This shaft turns one wheel leg of a mobile robot and carries all its load; 600 a year.

Heights are from the leg's mounting face, upward. The leg's 8 mm plate lies below it, with a 20 mm pilot hole, four M6 screws from below on a 38 mm circle at 45 degrees, and a 5 mm dowel on the same circle at 0 degrees. The fixed housing starts at 8 mm. On the shaft sit a lip seal for 30 mm (8 to 13), a taper bearing of 25 mm bore (13 to 28), a 3 mm spacer, a second bearing (31 to 46), an encoder ring (to 50.5), a belt pulley of 25 mm bore with a low key 8 × 5 (to 62.5) and an M25×1.5 locknut, 7 mm high.

A 4 mm pin hangs from the housing, 28 mm off the axis, down to 2 mm height. It must stop the shaft between 90 and 95 degrees each way. A cable plug of 13 mm passes through the middle.

Loads: 1 kN sideways at the wheel's axle, 169 mm below the face, and 25 N m of torque. The lower bearing's load centre is at 16.5 mm.

Bending decides this part. At the lower bearing the moment is 1 kN × 185.5 mm = 186 N m. A 25 mm shaft with a 14 mm bore has a section modulus of 1,383 mm³, so it sees 134 MPa, which suits C45. The 14 mm bore leaves the plug 1 mm.

The corner between the bearing seat and the 30 mm collar bears 1 kN × 182 mm = 182 N m, or 132 MPa before the notch is counted. If it were sharp, a crack would start there, so it has a 0.5 mm radius, which clears the bearing's own 0.6 mm corner. The notch still raises the stress about 2.3 times, to about 300 MPa. Normalised C45 of this size yields at 305 MPa, so the shaft takes 1 kN as a rare knock, not as a load at every turn.

I turn it from bar and grind the bearing seat to 25.01 mm for a light press. Above the bearings it drops to 24.97 mm, so encoder and pulley slide on. The flange is 60 mm across and 7 mm thick, which leaves 1 mm to the housing; its M6 holes are tapped through.

The stop is an 8 mm groove milled through the flange's rim over 92 degrees each way. With its round ends the pin meets it near 95 degrees.

The low key needs a seat only 3.1 mm deep, which leaves 2.4 mm of wall over the bore. At the top end the bore's 2 mm chamfer thins it to 0.4 mm, but neither key nor nut bears on it there. The seat is open at the top, so the key and pulley go on from there.

The model, in CadQuery:

```python
"""Steering shaft. Z = 0 is the floor; the leg's mounting face, from which the brief counts, is at SHAFT_Z = 254."""

import cadquery as cq
from math import cos, radians, sin

ARM_TOP_Z = 246
TOP_PLATE_THICK = 8
LEG_SCREW_R, LEG_PILOT, LEG_DOWEL = 19, 20, 5
BEARING_BORE = 25
BEARING_WIDTH = 15
BEARING_GAP = 3
JOURNAL_D = 25.01
SEAT_FILLET = 0.5  # clears the bearing's own 0.6 mm corner
SHAFT_Z, SHAFT_FLANGE_D, SHAFT_FLANGE, SHAFT_BORE, SHAFT_PILOT_LENGTH = ARM_TOP_Z + TOP_PLATE_THICK, 60, 7, 14, 5  # the wheel's 13 mm plug passes the bore
SEAL_BORE, SEAL_WIDTH = 30, 5
HOUSING_Z = SHAFT_Z + SHAFT_FLANGE + 1
LOWER_BEARING_Z = HOUSING_Z + SEAL_WIDTH
UPPER_BEARING_Z = LOWER_BEARING_Z + BEARING_WIDTH + BEARING_GAP
ENCODER_Z = UPPER_BEARING_Z + BEARING_WIDTH
ENCODER_HUB = 4.5
STOP_RELIEF_R, STOP_RELIEF_WIDTH, STOP_RELIEF_ANGLE = 29.5, 8, 92
PULLEY_Z = ENCODER_Z + ENCODER_HUB
PULLEY_WEB = 12
NUT_Z = PULLEY_Z + PULLEY_WEB
NUT_HEIGHT = 7
SHAFT_TOP, THREAD_RELIEF, THREAD_RELIEF_D = NUT_Z + NUT_HEIGHT, 3, 22.7
KEY_WIDTH = 8
KEY_HEIGHT = 5
KEY_SEAT = 3.1
SLIDE_PLAY = 0.03
CHAMFER = 0.5


def around(radius, count, start=0):
    return [(radius * cos(radians(start + 360 * k / count)), radius * sin(radians(start + 360 * k / count))) for k in range(count)]


LEG_SCREWS = around(LEG_SCREW_R, 4, 45)


def turned(profile):
    """A half section of (radius, z) points, to revolve about Z."""
    return cq.Workplane("XZ").polyline(profile).close()


def arc_slot(plane, radius, width, angle):
    """A round-ended slot along an arc from -angle to angle."""
    inner, outer = radius - width / 2, radius + width / 2
    x, y = around(radius, 1, angle)[0]
    tip_x, tip_y = x - width / 2 * sin(radians(angle)), y + width / 2 * cos(radians(angle))
    return (
        plane.moveTo(*around(outer, 1, -angle)[0])
        .threePointArc((outer, 0), around(outer, 1, angle)[0])
        .threePointArc((tip_x, tip_y), around(inner, 1, angle)[0])
        .threePointArc((inner, 0), around(inner, 1, -angle)[0])
        .threePointArc((tip_x, -tip_y), around(outer, 1, -angle)[0])
        .close()
    )


def shaft_profiles():
    """Outside and bore as (radius, z), each from the leg's end up."""
    c, foot, flange_top, relief_z = CHAMFER, SHAFT_Z - SHAFT_PILOT_LENGTH, SHAFT_Z + SHAFT_FLANGE, NUT_Z - THREAD_RELIEF + 0.5
    pilot, flange, collar, seat, neck = (d / 2 for d in (LEG_PILOT - SLIDE_PLAY, SHAFT_FLANGE_D, SEAL_BORE, JOURNAL_D, BEARING_BORE - SLIDE_PLAY))
    relief, crest, bore = THREAD_RELIEF_D / 2, BEARING_BORE / 2, SHAFT_BORE / 2
    outside = [(pilot - c, foot), (pilot, foot + c), (pilot, SHAFT_Z), (flange - c, SHAFT_Z), (flange, SHAFT_Z + c), (flange, flange_top - c), (flange - c, flange_top), (collar, flange_top),
               (collar, LOWER_BEARING_Z - 1), (collar - 0.4, LOWER_BEARING_Z), (seat, LOWER_BEARING_Z), (seat, ENCODER_Z - 1), (neck, ENCODER_Z), (neck, relief_z),
               (relief, relief_z), (relief, relief_z + THREAD_RELIEF), (crest, relief_z + THREAD_RELIEF), (crest, SHAFT_TOP - 1), (crest - 1, SHAFT_TOP)]
    inside = [(bore + 1, foot), (bore, foot + 1), (bore, SHAFT_TOP - 2), (bore + 2, SHAFT_TOP)]
    return outside, inside


outside, inside = shaft_profiles()
shaft = turned(outside + inside[::-1]).revolve(360, (0, 0, 0), (0, 1, 0))
shaft = (
    shaft.edges("%CIRCLE")
    .filter(lambda e: abs(e.Center().z - LOWER_BEARING_Z) < 0.1)
    .edges(cq.selectors.RadiusNthSelector(0))
    .fillet(SEAT_FILLET)  # the corner between bearing seat and collar, where bending is worst
)

flange_plane = cq.Workplane("XY", origin=(0, 0, SHAFT_Z))
# the stop pin runs in this relief
stop_relief = arc_slot(flange_plane, STOP_RELIEF_R, STOP_RELIEF_WIDTH, STOP_RELIEF_ANGLE).extrude(SHAFT_FLANGE)
leg_screws = cq.Workplane("XY", origin=(0, 0, SHAFT_Z)).pushPoints(LEG_SCREWS).circle(6 / 2).extrude(SHAFT_FLANGE)
leg_dowel = cq.Workplane("XY", origin=(0, 0, SHAFT_Z)).center(LEG_SCREW_R, 0).circle(LEG_DOWEL / 2).extrude(SHAFT_FLANGE)

# keyseat, open at the top
keyseat = (
    cq.Workplane("YZ", origin=(BEARING_BORE / 2 - KEY_SEAT, 0, SHAFT_TOP))
    .slot2D(2 * (SHAFT_TOP - PULLEY_Z) + KEY_WIDTH, KEY_WIDTH, 90)
    .extrude(KEY_HEIGHT)
)

result = shaft.cut(stop_relief).cut(leg_screws).cut(leg_dowel).cut(keyseat)
```
